Work is built up on this part, in layers, while a small robot moves it under a fixed nozzle. A hundred are needed each year.

Measured in mm from its centre, on the underside:

- It rests on a hub with three arms, 28 wide and reaching out to radius 37. M3 screws come up through the hub at radius 21, 120 degrees apart, and stand 4.5 above it.
- The work covers up to 70 across and weighs 0.35 kg.
- A self-adhesive film covers the whole top and must lie flat.
- The part moves 35 sideways in every direction. Drive belts stand 90 from the middle of that movement.
- If the motors stall, 66 N can press down 35 from the centre.
- Keep it light, since the robot lifts it.

A plain disc does it. The belts allow a radius of 90 - 35 = 55 mm. I take 50, which leaves 5 mm to the belts and a 15 mm rim round the largest work.

The screws stand 4.5 mm above the hub. At 5 mm thick, the disc can be tapped right through, and the screws still end 0.5 mm below the film. A thinner disc would need shorter screws with less thread.

In aluminium it weighs 7,854 mm² x 5 mm x 2.7 g/cm³ = 106 g; steel would weigh almost three times that. Midway between two arms the stall load acts 35 x sin 60° - 14 = 16 mm from the nearest arm. Over a width of 30 mm that makes 66 x 16 / 125 = 8 MPa, low for aluminium.

The laser cuts the disc from 6061 plate. Rolled plate isn't flat enough for even first layers, so both sides are then faced. Three M3 holes are tapped, and the disc is anodised.

The part in CadQuery (millimetres):

```python
"""Platform."""

import cadquery as cq

TOWERS = {"A": 0, "B": 120, "C": 240}  # directions of the three screws, in degrees anticlockwise from +y
HUB_BOLT_R = 21
PLATFORM_D = 100
PLATFORM_T = 5

result = (
    cq.Workplane("XY")
    .circle(PLATFORM_D / 2)
    .extrude(PLATFORM_T)
    .faces(">Z")
    .workplane(origin=(0, 0, PLATFORM_T))
    .polarArray(HUB_BOLT_R, 90, 360, len(TOWERS))
    .hole(3)  # M3
)
```
